- Lid of a floating pool robot. It closes the hull and carries a solar laminate, lamps and a button. 30,000 a year.
- Datum: keels z 0, centreline x 0, y to the bow. Let s = 0.045y.
- Outline: a bumper, y -281 to 266, 501 wide.
- Hull flange at z 173.2 + s. Its groove, 3.2 wide and 3.8 deep, runs 11.5 to 16.5 inside the outline and holds sponge cord 4.6 high.
- Hull towers with 3.8 holes, tops at 174.7 + s: (±62, -234), (±184, -140), (±198, -50), (±209, 74), (±184, 180), (±34, 234.5), (0, -150), (0, 60). The holes are wet.
- Laminate 2.7 thick, face at 191.2 + s, on a 1.5 silicone bead. Lead block 18 across at (0, -10).
- Button 26 across at (0, 160). Its board's top is at 183.1, with screws at (±23, 166).
- Light bar 124 x 28 x 1.6, bonded in at (0, 204), face at 187 + s. Its light pipes, 2.4 across, reach down through the lid at x -40, 0 and 40.
- Drain seats in the hull, 8.6 across: (0, -224, 149), (-54, 160, 184).
- Fingers need a hold astern.
- Sun, chlorine, 1 m of water.

The lid lies in full sun and is seen from above, so I mould it in black ASA from a polished cavity. The wall is 2.3 mm, with ribs 1.2 mm thick and about 6 mm deep under the panel. Small pips keep the silicone bead at 1.5 mm.

A tongue 1.5 mm wide runs round the underside and presses the sponge to 2.8 mm. Because the screw holes are wet, each boss ends in a 6.2 mm spigot that carries an O-ring and squeezes it to 1.15 mm. The blind pilot has a wall of 3.2 mm round it in the boss.

The finger recess is 50 mm wide, and its floor lies 26 mm under the panel's face. It and the control bay would hold water, so each drains through a spout with a 3 mm bore into the hull's seat. The sprue stands at the lead's position and is drilled out as its 19 mm hole. Whether the middle stays stiff under 10 kPa is to be tested.

The part in build123d (millimetres):

```python
"""Deck."""

import functools
from itertools import pairwise
from math import acos, cos, radians, tan
from typing import NamedTuple
from build123d import *

DRAFT = 0.7  # on bosses and ribs
PLAN = [
    (0, -281, 164, 150, 15, 3.5, 12, 1, 25, 2, 29.5),
    (60, -279, 164, 150, 15, 3.5, 12, 1, 25, 2, 29.5),
    (115, -272.5, 163, 149, 14, 5, 12, 0.5, 25, 2, 29.5),
    (152, -260, 160, 146.5, 12, 8.5, 12, 0, 24.5, 2, 29.5),
    (178, -240, 153.5, 139, 11.5, 12, 12.5, -0.5, 24.5, 2, 29.5),
    (196.5, -214, 144.5, 129, 13, 13, 13, -0.5, 25, 1.5, 29.5),
    (211.5, -180, 135.5, 116.5, 15.5, 16.5, 14, -1, 25.5, 1.5, 30),
    (223.5, -135, 130.5, 102, 16.5, 21, 15, -1, 26, 1.5, 30.5),
    (234, -75, 131.5, 96.5, 16.5, 14, 15.5, -1, 26.5, 1.5, 31),
    (243, -5, 135, 96.5, 16.5, 6, 16, -1, 27, 1.5, 31.5),
    (249.5, 70, 138.5, 96.5, 16.5, 3.5, 16.5, -0.5, 27.5, 1.5, 32.5),
    (249.5, 130, 142, 97, 16.5, 3.5, 16.5, 0, 28, 2.5, 34),
    (240, 177, 147, 99, 16.5, 3.5, 16.5, 1.5, 27.5, 4.5, 35),
    (216, 214, 155, 109, 16.5, 3.5, 15.5, 3.5, 24.5, 6.5, 34.5),
    (180, 239, 161, 127, 16.5, 3.5, 13, 6, 21, 8, 33),
    (135, 253, 164, 140, 16.5, 3.5, 10, 8.5, 19, 8.5, 32),
    (70, 263, 165, 143, 16.5, 3.5, 9, 9, 21, 8.5, 35),
    (0, 266, 165, 143, 16.5, 3.5, 9, 9, 22, 8.5, 37),
]
SIDE_FOOT, SIDE_BULGE = 1.4, 0.55  # the deck's side: its inset at the bumper, and the share of its lean that is curved
SKIRT_FACE = 2.9
SKIRT_BACK = 4.9
SKIRT_LEAN = 1.5
DECK_Z, DECK_RISE = 191.2, 0.045  # the panel's face over the origin, and its slope to the bow
DECK_WALL = 2.3
PANEL_T, PANEL_GAP = 2.7, 1
BOND_T = 1.5
PIPS = [(x, y) for x in (-150, -75, 75, 150) for y in (-190, -115, -40, 35, 110)] + [(-150, 180), (150, 180)]  # they keep the bead's thickness
BED = -PANEL_T - BOND_T  # the panel's bed, under its face
UNDER = BED - DECK_WALL
RECESS_W, RECESS_Y, RECESS_BORDER, RECESS_DEPTH, RECESS_R = 50, (-246, -192.5), 5.8, 26, 4
BAY = [(92.5, 228.5, 0), (66, 148, 26), (0, 134, 160)]  # half the control bay: x, y, corner radius
BAY_RIDGE, BAY_BANK = 3, 57  # the ridge's top, and how far its inner bank leans from upright
BAR_AT, BAR_SIZE, LAMPS_X = 204, (124, 28, 1.6), (-40, 0, 40)
BUTTON_Y = 160
BUTTON_D = 26
BUTTON_SEAT = 190
KEY_BOARD_AT = (0, 175, 181.5)
KEY_BOARD_HOLES = [(-23, -9), (23, -9)]
DRAINS = [(0, -224, 149, -RECESS_DEPTH), (-54, 160, 184, BED)]
DRAIN_D = 3
DRAIN_SPIGOT = 4.5
JUNCTION_AT, JUNCTION_D = (0, -10), 18
DECK_RIBS_X, DECK_RIBS_Y = (-128, -75, 75, 128), (-190, -115, 100)
SEAL_LAND = -18
GROOVE_DEPTH = 3.8
GASKET = (3, 4.6)
GASKET_SQUEEZE = 0.39
SHELL_SCREWS = [(side * x, y) for x, y in [(62, -234), (184, -140), (198, -50), (209, 74), (184, 180), (34, 234.5)] for side in (1, -1)] + [(0, -150), (0, 60)]
TOWER_DROP = 16.5
ORING, SPIGOT_D, SPIGOT_H = (6, 1.5), 6.2, 1.15  # each O-ring is stretched over a spigot of the deck's boss, clear of the screw
PILOT = {2.2: 1.75, 2.9: 2.3, 3.5: 2.8}  # holes for thread-forming screws
BOSS_D = 6.5
BOARD_T = 1.6


def slope(angle):
    return tan(radians(angle))


def deck(y, over=0.0):
    return DECK_Z + DECK_RISE * y + over


def tower_top(y):
    return round(deck(y, -TOWER_DROP), 1)


class Station(NamedTuple):
    """A place on the plan, with its inward normal."""

    point: Vector
    inward: Vector
    top: float
    low: float
    seal: float
    skirt: float
    shoulder: float
    shoulder_h: float
    crest: float
    crest_h: float
    panel: float

    @property
    def widest(self):
        return self.top - 0.42 * (self.top - self.low)

    @property
    def pocket(self):
        return self.panel - PANEL_GAP

    def bevel(self, over):
        """The inset at which the rim's inner bevel stands so far over the panel's face."""
        return self.pocket - over * (self.pocket - self.crest) / self.crest_h

    def at(self, inset, z):
        return self.point + self.inward * inset + Vector(0, 0, z)

    def on_deck(self, inset, over):
        return self.at(inset, deck(self.at(inset, 0).Y, over))


ROWS = PLAN + [(-x, *rest) for x, *rest in PLAN[-2:0:-1]]
OUTLINE = Edge.make_spline([Vector(*row[:2]) for row in ROWS], periodic=True)
STATIONS = [Station(Vector(x, y), Vector(0, 0, 1).cross(OUTLINE.tangent_at(Vector(x, y))), *rest) for x, y, *rest in ROWS]
KNOTS = [sum((STATIONS[(k + 1) % len(ROWS)].point - STATIONS[k].point).length for k in range(n)) / 1000 for n in range(len(ROWS) + 1)]
ARCS = [3, 7, 10, 14, -14, -10, -7, -3]


def ring(points):
    """A smooth curve through a point at each station, in arcs for the stern, the bow, the corners and the sides."""
    points = list(points)
    curve = Edge.make_spline(points, periodic=True, parameters=KNOTS)
    return Wire([curve.trim(start, end) for start, end in pairwise([0, *(curve.param_at_point(points[k]) for k in ARCS), 1])])


def bands(profile):
    """The faces that a profile sweeps round the plan, and its first and last ring. A tuple of points is a curve through them."""
    columns, faces = list(zip(*map(profile, STATIONS))), []
    first = last = ring(columns[0])
    for column in columns[1:]:
        rings = [ring(points) for points in zip(*column)] if isinstance(column[0], tuple) else [ring(column)]
        faces += Shell.make_loft([last, *rings], ruled=len(rings) == 1).faces()
        last = rings[-1]
    return faces, first, last


def swept(profile, capped=True):
    """A solid from a profile that runs round the plan: a ring, or with its flat first and last ring filled, a dish."""
    faces, first, last = bands(profile)
    solid = Solid(Shell(faces + ([Face(first), Face(last)] if capped else [])))
    return solid.fix() if solid.volume > 0 else Solid(solid.wrapped.Reversed())


def rounded(corners, plane=Plane.XY, inset=0.0):
    """A closed outline through corners (u, v, radius), anticlockwise, moved inward by inset."""
    edges, ends = [], []
    for before, here, after in zip(corners[-1:] + corners[:-1], corners, corners[1:] + corners[:1]):
        point, radius = Vector(*here[:2]), here[2] if len(here) > 2 else 0
        come, go = (point - Vector(*before[:2])).normalized(), (Vector(*after[:2]) - point).normalized()
        half, hand = acos(come.dot(go)) / 2, 1 if come.cross(go).Z > 0 else -1
        within = (go - come).normalized()
        point += within * (hand * inset / cos(half))
        radius = radius and radius - hand * inset
        ends.append((point - come * radius * tan(half), point + go * radius * tan(half)))
        if radius:
            edges.append(Edge.make_three_point_arc(ends[-1][0], point + within * radius * (1 / cos(half) - 1), ends[-1][1]))
        edges.append(None)
    lines = iter(Edge.make_line(a[1], b[0]) for a, b in zip(ends, ends[1:] + ends[:1]))
    return plane.from_local_coords(Wire([edge or next(lines) for edge in edges]))


def post(at, root, tip, d, draft=DRAFT):
    """A boss or core pin along z, d across at its tip."""
    long, base = abs(tip - root), Plane((*at[:2], root), z_dir=(0, 0, tip - root))
    return Solid.make_cone(d / 2 + long * slope(draft), d / 2, long, base) if draft else Solid.make_cylinder(d / 2, long, base)


def rib(x, y, root, tip, draft=DRAFT, rise=0.0):
    """A rib along z that spans x and y at its tip; with rise, root and tip follow the deck's slope."""
    grow = abs(tip - root) * slope(draft)
    (x0, x1), (y0, y1) = sorted(x), sorted(y)
    outline = lambda g, z: Wire.make_polygon([(u, v, z + rise * v) for u, v in [(x0 - g, y0 - g), (x1 + g, y0 - g), (x1 + g, y1 + g), (x0 - g, y1 + g)]])
    return Solid.make_loft([outline(grow, root), outline(0, tip)], ruled=True)


def drafted(corners, root, tip, inset=0.0, draft=1.0, rise=0.0):
    """A block along z with these corners at its root; with rise, root and tip follow the deck's slope."""
    shear = lambda z: Matrix([[1, 0, 0, 0], [0, 1, 0, 0], [0, rise, 1, z], [0, 0, 0, 1]])
    if not rise:
        return Solid.extrude_taper(Face(rounded(corners, Plane.XY.offset(root), inset)), Vector(0, 0, tip - root), draft)
    return Solid.make_loft([rounded(corners, inset=inset + abs(z - root) * slope(draft)).transform_geometry(shear(z)) for z in (root, tip)], ruled=True)


def tray(corners, root, tip, radius, draft, inset=0.0, rise=0.0):
    """A drafted block with its far edge rounded."""
    block = drafted(corners, root, tip, inset, draft, rise)
    return block.fillet(radius, block.faces().sort_by(Axis.Z)[-1 if tip > root else 0].edges())


def oblong(w, h, r, at=(0, 0)):
    return [(at[0] + u * w / 2, at[1] + v * h / 2, r) for u, v in [(-1, -1), (1, -1), (1, 1), (-1, 1)]]


def about(middle, size):
    return middle - size / 2, middle + size / 2


def turned(points):
    """A body of revolution about z from (radius, z)."""
    return Solid.revolve(Face(Wire.make_polygon([(r, 0, z) for r, z in points])), 360, Axis.Z)


KEY_SCREWS = [(KEY_BOARD_AT[0] + x, KEY_BOARD_AT[1] + y) for x, y in KEY_BOARD_HOLES]


def deck_profile(s):
    """From the panel's bed out of its pocket, up the bevel, over the rim's flat top and its shoulder, down the side to the skirt behind the bumper, and back underneath, with the tongue that presses the gasket."""
    edge, tip = s.top + 0.15, SEAL_LAND - GROOVE_DEPTH + (1 - GASKET_SQUEEZE) * GASKET[1]
    shoulder, crest = (Vector(inset, s.on_deck(inset, over).Z) for inset, over in [(s.shoulder, s.shoulder_h), (s.crest, s.crest_h)])
    lean, high, flat = s.shoulder - SIDE_FOOT, shoulder.Y - edge, (crest - shoulder).normalized()
    way = lambda t: Vector(lean * (1 - SIDE_BULGE + 2 * SIDE_BULGE * t), high).normalized()
    side = lambda t, wall=0.0: Vector(SIDE_FOOT + lean * t * (1 - SIDE_BULGE + SIDE_BULGE * t), edge + high * t) + Vector(way(t).Y, -way(t).X) * wall
    place = lambda point: s.at(point.X, point.Y)

    # underneath, where the side's inner face meets the top's, and where it reaches an inset
    ceiling = lambda inset: shoulder.Y + ((inset - shoulder.X) * flat.Y - DECK_WALL) / flat.X
    inner = [(k / 400, side(k / 400, DECK_WALL)) for k in range(401)]
    corner = next(point for _, point in inner if point.Y > ceiling(point.X))
    reaches = lambda inset: min(inner, key=lambda pair: abs(pair[1].X - inset))
    under = lambda inset: ceiling(inset) if inset > corner.X else reaches(inset)[1].Y
    root_t, root = reaches(min(s.seal - 2.3, corner.X - 0.6))
    foot_t, foot = reaches(SKIRT_BACK + 0.1)
    cove, face, low = max(s.seal + 2.3, corner.X + 0.6), SKIRT_FACE + s.skirt * slope(SKIRT_LEAN), edge - s.skirt
    knee = s.crest_h * 2.3 / (s.pocket - s.crest) - 2.6
    return [s.on_deck(s.pocket + 0.9, BED), (s.on_deck(s.pocket + 0.3, BED + 0.25), s.on_deck(s.pocket + 0.06, BED + 0.9)), s.on_deck(s.pocket, 0), place(crest), place(shoulder), tuple(place(side(k / 3)) for k in (2, 1, 0)),
            s.at(SKIRT_FACE, edge), s.at(face, low + 1), s.at(face + 0.3, low), s.at(SKIRT_BACK - s.skirt * slope(0.6), low), place(foot), (place(side((foot_t + root_t) / 2, DECK_WALL)), place(root)),
            s.at(s.seal - 1.1, min(under(s.seal - 1.1), root.Y + (s.seal - 1.1 - root.X) / 2)), s.on_deck(s.seal - 0.75, tip), s.on_deck(s.seal + 0.75, tip), s.at(s.seal + 1.1, under(s.seal + 1.1) - 0.8),
            s.at(cove, ceiling(cove)), s.at(s.crest - 0.5, ceiling(s.crest - 0.5)), s.on_deck(s.pocket - 2.3, knee), s.on_deck(s.pocket - 2.2, UNDER + 1.5), s.on_deck(s.pocket - 0.7, UNDER)]


def recess_outline(aft=RECESS_Y[0], corner=8):
    half = RECESS_W / 2
    return [(-half, aft, corner), (half, aft, corner), (half, RECESS_Y[1], half - 1), (-half, RECESS_Y[1], half - 1)]


def bay_outline(fore):
    (x0, y0, _), (x1, y1, r1), middle = BAY
    x = x1 + (x0 - x1) * (fore - y1) / (y0 - y1)
    return [(-x, fore), (-x1, y1, r1), middle, (x1, y1, r1), (x, fore)]


def bay_ramp():
    """In the control bay the rim's bevel runs on down to the floor."""
    section = lambda s: [s.on_deck(inset, over) for inset, over in [(s.pocket, 0), (s.bevel(BED - 0.5), BED - 0.5), (s.pocket - 0.8, BED - 0.5), (s.pocket, 0)]]
    return swept(section, capped=False) & drafted(bay_outline(250), deck(0, BED - 1), deck(0, 3), BAY_RIDGE / 2, rise=DECK_RISE)


def bay_bank(top, inset, fore):
    """A ridge round the control bay, with a bank that falls to the bay's floor."""
    on = functools.partial(deck, 0)
    return drafted(bay_outline(fore), on(top - 4.9), on(top), inset, rise=DECK_RISE) - drafted(bay_outline(fore + 20), on(top + 0.5), on(top - 5.4), BAY_RIDGE - 0.5 * slope(BAY_BANK) + inset / 6, BAY_BANK, DECK_RISE)


def bevel_groove():
    """What lies more than a wall under the bevel in the control bay."""
    section = lambda s: [s.on_deck(inset, over) for inset, over in [(s.pocket - 3, -2.9), (s.pocket, -2.9), (s.bevel(-4.6), -7.5), (s.pocket - 3, -7.5), (s.pocket - 3, -2.9)]]
    return swept(section, capped=False) & rib(about(0, 2 * BAY[0][0] - 24), (BAR_AT, 250), DECK_Z, DECK_Z + 15)


def deck_boss(at, low, d):
    """A boss under the panel's bed or, at the bow, under the bevel."""
    if at[1] < BAY[0][1]:
        return post(at, deck(at[1], UNDER + 1), low, d)
    bow = STATIONS[len(PLAN) - 1]
    foot, crest = bow.on_deck(bow.pocket, -1.5), bow.on_deck(bow.crest, bow.crest_h - 1.5)
    return post(at, crest.Z, low, d).split(Plane(foot, (1, 0, 0), (crest - foot).cross(Vector(1, 0, 0))))


def drain_spout(x, y, top, floor):
    root, r, tip = deck(y, floor - 1.2), SPIGOT_D / 2, top - DRAIN_SPIGOT
    return turned([(0, root), (r + 1.1, root), (r + 0.95, top + 0.3), (r, top + 0.3), (r, tip + 0.8), (r - 0.4, tip), (0, tip)]).translate((x, y, 0))


drilled = True

on, fore, (long, wide, thick) = functools.partial(deck, 0), BAY[0][1], BAR_SIZE
bar = oblong(long, wide, wide / 2 - 0.5, (0, BAR_AT))
# pips on the panel's bed; under it ribs, and bosses for the shell's screws and the key board
ribs = [rib(about(x, 3), about(y, 3), on(BED - 0.5), on(-PANEL_T), rise=DECK_RISE) for x, y in PIPS]
ribs += [rib(about(x, 1.2), (-212, 128), on(UNDER + 1), on(UNDER - 6), rise=DECK_RISE) for x in DECK_RIBS_X]
ribs += [rib((-168, 168), about(y, 1.2), on(UNDER + 0.8), on(UNDER - 5.5), rise=DECK_RISE) for y in DECK_RIBS_Y if y > RECESS_Y[1] + 8]
screws = [(at, tower_top(at[1]), SPIGOT_H, SPIGOT_D + 2 * ORING[1], PILOT[3.5]) for at in SHELL_SCREWS] + [(at, KEY_BOARD_AT[2] + BOARD_T, 0, BOSS_D, PILOT[2.9]) for at in KEY_SCREWS]
bosses = [deck_boss(at, z + spigot, d) for at, z, spigot, d, _ in screws] + [post(at, z + spigot + 1, z, SPIGOT_D, 0) for at, z, spigot, *_ in screws if spigot]
pilots = [post(at, z - 1, deck(at[1], -0.5 if at[1] > fore else UNDER + 0.6), pilot - 0.1, 0.5) for at, z, *_, pilot in screws]
# the light bar's pocket, the button's seat, the drains, and the finger recess
bar_bed = drafted(bar, on(UNDER + 0.5), on(UNDER - thick), -3, 30, DECK_RISE)
holes = [drafted(bar, on(BED + 0.2), on(BED - thick), -0.3, 2, DECK_RISE)] + [post((x, BAR_AT), DECK_Z + 10, DECK_Z - 2, 4.8) for x in LAMPS_X]
seats = [deck_boss((0, BUTTON_Y), BUTTON_SEAT, BUTTON_D + 5)] + [drain_spout(*drain) for drain in DRAINS]
bores = [post((0, BUTTON_Y), DECK_Z + 12, BUTTON_SEAT - 1, BUTTON_D + 0.3)] + [post((x, y), top - DRAIN_SPIGOT - 1, deck(y, floor + 2), DRAIN_D, 0.5) for x, y, top, floor in DRAINS]
if drilled:  # the hole for the panel's lead takes the sprue away
    holes.append(post(JUNCTION_AT, DECK_Z, DECK_Z - 15, JUNCTION_D + 1, 0))
cup = tray(recess_outline(), on(BED - 0.6), on(-RECESS_DEPTH - 2), RECESS_R + 2, 2, -2, DECK_RISE)
cup_root = drafted(recess_outline(), on(UNDER + 0.3), on(UNDER - 1.7), -3.5, 42, DECK_RISE)
border = drafted(recess_outline(RECESS_Y[0] - 1.6, 0), on(BED - 1), on(-0.3), -RECESS_BORDER, rise=DECK_RISE)
recess = [tray(recess_outline(), on(-2.8), on(-RECESS_DEPTH), RECESS_R, 2, 0, DECK_RISE), drafted(recess_outline(), on(0.2), on(-2.8), -3, 45, DECK_RISE)]
with BuildPart() as cover:
    add(swept(deck_profile), clean=False)
    add([*ribs, bar_bed, cup, cup_root], clean=False)
    add(holes, clean=False, mode=Mode.SUBTRACT)
    add([border, bay_bank(-0.3, 0, fore), bay_ramp()], clean=False)
    add([*recess, bay_bank(-3.2, 2.1, fore - 5), bevel_groove()], clean=False, mode=Mode.SUBTRACT)
    # the shell screws' holes are wet, so each boss keeps its full wall, the bow's two also where they stand in the groove under the bevel
    add(bosses + seats, clean=False)
    add(pilots + bores, clean=False, mode=Mode.SUBTRACT)

result = cover.part
```
